- Carries an actuator's push through a boat's transom to a link outside. Two per boat, 40 a year.
- x from the transom's outer face, forward positive.
- Slides in a plastic guide, bore 16.25, from x -23 to +31, with a 16 mm lip seal at -23 to -28 and a wider mouth out to -34. Guide and seal must always meet a full round surface.
- The link's pin travels between x -146 and -54. It is an 8 mm shoulder screw with M6 thread; the link's middle lies 5.5 above its seat.
- Forward end: an actuator fork, tapped M10, its face 190 ahead of the pin, with a 5 mm lock nut behind it.
- 1,500 N working, 2,500 N when the brake holds.
- The outer end lives in salt water.

I make it from 316 bar, threaded on the lathe and ground to 15.95 mm for the seal.

The travel sets the lengths. Fully out, the round part has to reach past the guide's inner end at +31. With its shoulder 181 mm from the pin, its full diameter reaches +32. Fully in, the flat for the link must stay outside. It ends 14 mm ahead of the pin, at -40, 6 mm clear of the guide's mouth.

The link pulls off centre, so I seat it on a flat only 4 mm from the axis. Beside the M6 hole that gives 1,500 × 10.9 / 301 + 1,500 / 162 = 63 MPa, 106 with the brake. Across the hole it can be nearly double, so I proof-load the rod.

At the other end an M10 thread takes fork and nut, behind a 7.7 mm relief. A 20-degree lead-in on the shoulder spares the seal's lip when the rod goes in.

The part in CadQuery (millimetres):

```python
"""Control rod. The origin lies on its axis at the link's pin; z runs forward, x points out of the flat."""

import cadquery as cq

ROD = 16
ROD_FLAT = 4
ROD_TAIL, ROD_LENGTH, ROD_THREAD, ROD_FLAT_LENGTH, ROD_PLAY = 10, 181, 24, 24, 0.05  # the first two from the link's pin
ROD_RELIEF, ROD_LEAD_IN = (7.7, 3.15), (1.1, 3)  # 20 degrees, for the seal
ROD_PIN = 6

r, (less, long) = (ROD - ROD_PLAY) / 2, ROD_LEAD_IN
relief, relief_length = ROD_RELIEF
rod = (
    cq.Workplane("XZ")
    .polyline([
        (0, -ROD_TAIL),
        (r, -ROD_TAIL),
        (r, ROD_LENGTH - long),
        (r - less, ROD_LENGTH),
        (relief / 2, ROD_LENGTH),
        (relief / 2, ROD_LENGTH + relief_length),
        (10 / 2, ROD_LENGTH + relief_length),
        (10 / 2, ROD_LENGTH + ROD_THREAD),
        (0, ROD_LENGTH + ROD_THREAD),
    ])
    .close()
    .revolve(360, (0, 0), (0, 1))
    .faces(">Z")
    .edges()
    .chamfer(1)
)
flat = cq.Workplane("XY", origin=(ROD_FLAT, 0, -ROD_TAIL)).box(
    ROD, ROD, ROD_FLAT_LENGTH, centered=(False, True, False)
)
pin = cq.Workplane("YZ", origin=(ROD_FLAT, 0, 0)).circle(ROD_PIN / 2).extrude(-(ROD / 2 + ROD_FLAT))

result = rod.cut(flat).cut(pin)
```
